Flat levers in a switch mechanism need fixed pivots and stops on a steel wall. Each lever is 3 mm thick with a 7.3 mm hole or curved slot, and must turn freely without lifting off. The wall is a stack of two sheets, 3 and 1.5 mm, with 5.1 mm holes right through; the 3 mm sheet faces the lever. The worst-placed piece stops the operating handle and takes up to 700 N sideways from the lever's edge. It is fitted once and never removed, and works greased and indoors. Four go into each product, so 6,000 are made a year.

A permanent pivot that also clamps two sheets is best made as a shoulder rivet. It is turned from soft C10C bar and zinc plated, and its tail is spun over in place; a harder steel could crack there.

The shoulder is 7 mm in diameter, for 0.3 mm of play in the lever, and 3.4 mm long, so a 3 mm lever keeps 0.4 mm of end play however tightly the rivet is set. An 11 mm head, 1.8 mm thick, keeps the lever on and covers a 7.3 mm slot with room to spare.

The tail is 5 mm thick and passes 4.5 mm of sheet. Set, it forms a head 7.5 mm across and 1.5 mm high. The side load acts 1.7 mm above the sheet: 700 x 1.7 / 12.3 = 97 MPa of bending where the tail begins, with 36 MPa of shear. Soft steel bears both.

The part in CadQuery (millimetres):

```python
"""Pivot rivet."""

import cadquery as cq

SKIN = 1.5
PLATE = 3
PLAY = 0.2
SHOULDER_D = 7
TAIL_D = 5


def riveted_tail(grip, as_set):
    """Tail through a stack below z = 0, as set or as turned."""
    r, head, high = TAIL_D / 2, 3.75, 1.5
    if as_set:
        return [(0, -grip - high), (head, -grip - high), (head, -grip), (r, -grip), (r, 0)]
    end = -grip - high * (head / r) ** 2
    return [(0, end), (r, end), (r, 0)]


def shoulder_rivet(grip, as_set=True):
    r, top = SHOULDER_D / 2, PLATE + 2 * PLAY
    return riveted_tail(grip, as_set) + [(r, 0), (r, top), (5.5, top), (5.5, top + 1.3), (5, top + 1.8), (0, top + 1.8)]


profile = shoulder_rivet(PLATE + SKIN)

result = cq.Workplane("XZ").polyline(profile).close().revolve(360, (0, 0, 0), (0, 1, 0))
```
